Six of these parts hang a plastic liquid tank under the body of a drone.

- Below: a boss on the tank with a flat top, 14 mm across, and a metal insert with an M5 thread 9.5 mm deep.
- Above: the body's plate, whose underside is 27 mm over the boss. It has a 6.5 mm hole, through which an M4 screw comes down and reaches 7 mm below the plate.
- Each part carries up to 70 N downward at full thrust, for the rear two bear most of the tank, and 10 N sideways when the liquid surges.
- The tank is taken off from above, leaving these parts on it.
- Spray mist and rinsing water.
- 900 a year.

A turned post with a stud at one end and a thread at the other needs no further pieces. The stud is set in the boss with high-strength thread lock and the M4 screws with a low-strength one, so that the stud stays in the tank when they come out.

The post is 27 mm long, as the gap demands, and 12 mm thick. That is wide enough to bridge the plate's 6.5 mm hole, and still fits on the 14 mm boss. The M4 thread is 9.5 mm deep, so the screw's 7 mm cannot bottom before the plate is clamped.

The M5 stud is 8 mm long. Under the post it has a 3.8 mm neck, 2 mm long, which lets the post sit flat on the boss. The neck is the weakest section: 70 N pull it with only 6.2 MPa. The sideways 10 N, 29 mm above the neck's foot, would bend it with 54 MPa even if the shoulder gave no support. 6061 is ample for that, and anodising protects it.

The part in build123d (millimetres):

```python
"""Tank hanger."""

import math
from build123d import *

INSERT_D = 7.3
PITCH = {3: 0.5, 4: 0.7, 5: 0.8, 6: 1, INSERT_D: 1}  # ISO metric coarse
DRILL_POINT = 140
SHEET = 2
ARM_Z = 425
BODY_GAP = 34
FLOOR_Z = ARM_Z - BODY_GAP / 2
BELLY_Z = FLOOR_Z - SHEET
TANK_ROWS = [(370, 143, -148, 212), (270, 131, -142, 206), (245, 110, -106, 150), (234, 50, -100, -60)]  # 10.5 litres to the brim
TANK_TOP = TANK_ROWS[0][0]
BOSS_H = 9
HANGER_D, HANGER_STUD_D, HANGER_STUD, HANGER_TAP, HANGER_RELIEF = 12, 5, 8, 9.5, (3.8, 2)
HANGER_L = BELLY_Z - TANK_TOP - BOSS_H
DOWN = (Align.CENTER, Align.CENTER, Align.MAX)


def bore(d, depth, lead_in=0.0):
    """A flat-bottomed hole below each current location."""
    Cylinder(d / 2, depth, align=DOWN, mode=Mode.SUBTRACT)
    if lead_in:
        Cone(d / 2, d / 2 + lead_in, lead_in, align=DOWN, mode=Mode.SUBTRACT)


def drilled(d, depth):
    """A blind hole that ends in the drill's point."""
    bore(d, depth)
    with Locations((0, 0, -depth)):
        Cone(0, d / 2, d / 2 / math.tan(math.radians(DRILL_POINT / 2)), align=DOWN, mode=Mode.SUBTRACT)


def tap_drill_depth(d, depth):
    return depth + 2 * PITCH[d]


def tapped(d, depth):
    drilled(d - PITCH[d], tap_drill_depth(d, depth))
    bore(d, depth)


def half_section(*points):
    """The outline of a round piece as (radius, height) points."""
    with BuildSketch(Plane.XZ) as outline:
        with BuildLine():
            Polyline(*points, close=True)
        make_face()
    return outline.sketch


with BuildPart() as hanger:
    r, neck, neck_l, post = HANGER_STUD_D / 2, HANGER_RELIEF[0] / 2, HANGER_RELIEF[1], HANGER_D / 2
    revolve(half_section((0, -HANGER_STUD), (r - 0.6, -HANGER_STUD), (r, 0.6 - HANGER_STUD), (r, -neck_l), (neck, -neck_l), (neck, 0),
                         (post, 0), (post, HANGER_L - 0.5), (post - 0.5, HANGER_L), (0, HANGER_L)), Axis.Z)
    with Locations((0, 0, HANGER_L)):
        tapped(4, HANGER_TAP)

result = hanger.part
```
